In a bolt cutter head, two jaws lie edge to edge and swing on pivots 50 mm apart. A loose piece midway between the pivots keeps them turning together: one jaw pushes it along the centre line, and it pushes the other.

- Each jaw has a half-round seat of 6 mm diameter, centred on the midpoint when shut. The seats are 42 HRC.
- The jaws are 11 mm thick, between flat straps 11.1 mm apart. The straps keep the piece in, and must never clamp it.
- Each jaw swings 12.6°, which moves the piece about 5.6 mm while the seats turn around it.
- It carries the push between the jaws, not the cutting force.
- It is dropped in by hand, greased, and gets no care afterwards, in wet and grit.
- 20,000 a year.

Since the seats turn around the piece as they push it, a plain cylinder is enough, and it can lie either way round. I make it 5.9 mm across. The 0.1 mm of play lets it turn in its seats and costs only 0.1 / 25 rad, about 0.2°, between the jaws when shut.

The length is 10.5 mm. That is 0.5 mm less than the jaws and 0.6 mm less than the gap between the straps, so it stays free even with the side play taken up. Chamfers of 0.5 mm help it into the seats and keep sharp corners off the straps.

It rubs on 42 HRC seats with little grease, so it is bearing steel, 100Cr6, hardened. Blanks are cropped from wire and squared on a header, then hardened and ground centreless, which suits a cylinder with no shoulder. Blackening holds some oil against rust.

CAD program (FreeCAD, mm):

```python
"""Timing roller."""

import FreeCAD as App
import Part
from FreeCAD import Vector

SEAT_D = 6
RUN_PLAY = 0.1
ROLLER_D, ROLLER_L, ROLLER_CHAMFER = SEAT_D - RUN_PLAY, 10.5, 0.5

half = Part.makeCylinder(ROLLER_D / 2, ROLLER_L / 2)
end_edges = [e for e in half.Edges if e.BoundBox.ZMin > ROLLER_L / 4]
half = half.makeChamfer(ROLLER_CHAMFER, end_edges)

result = half.fuse(half.mirror(Vector(0, 0, 0), Vector(0, 0, 1)))
Part.show(result)
```
